Two lithium cells in a robot vacuum must neither rattle in use nor work loose when the carton is dropped, and one of these parts goes under each, 120,000 a year. Taking the housing's floor as zero, a cell of 44 g, 18.4 mm across and 68 long, lies with its axis at 11.3 mm, held down by a rigid clamp 10 mm wide; two ribs, 1.8 mm thick and 47 mm apart between centres, pass under it with 0.35 mm of room, and the clamp's middle is 15 mm behind the front rib. The part lies under the clamp and should also stop the cell from creeping endwise.

The cell's underside is 2.1 mm above the floor, and its diameter and the mouldings vary, so something soft has to fill the gap. A 3 mm pad of firm foam is squeezed by 0.9 mm under the middle of the cell and presses it up into the clamp. In a hard drop the cell moves 0.35 mm and then rests on the ribs, so the foam doesn't have to take the whole blow.

Double-sided foam tape sticks to both the floor and the cell, which stops creep without another fastener. It is die-cut to a plain 10 × 24 mm rectangle. The round cell touches about 8 mm of the width. The length fits between the ribs and reaches past the clamp at both ends, so the cell doesn't rock on a narrow support.

CAD program (FreeCAD, mm):

```python
"""Cell cushion."""

import FreeCAD as App
import Part
from FreeCAD import Vector

CUSHION_W = 10
CUSHION_L = 24
CUSHION_T = 3

cushion = Part.makeBox(CUSHION_W, CUSHION_L, CUSHION_T, Vector(-CUSHION_W / 2, -CUSHION_L / 2, 0))

result = cushion
Part.show(result)
```
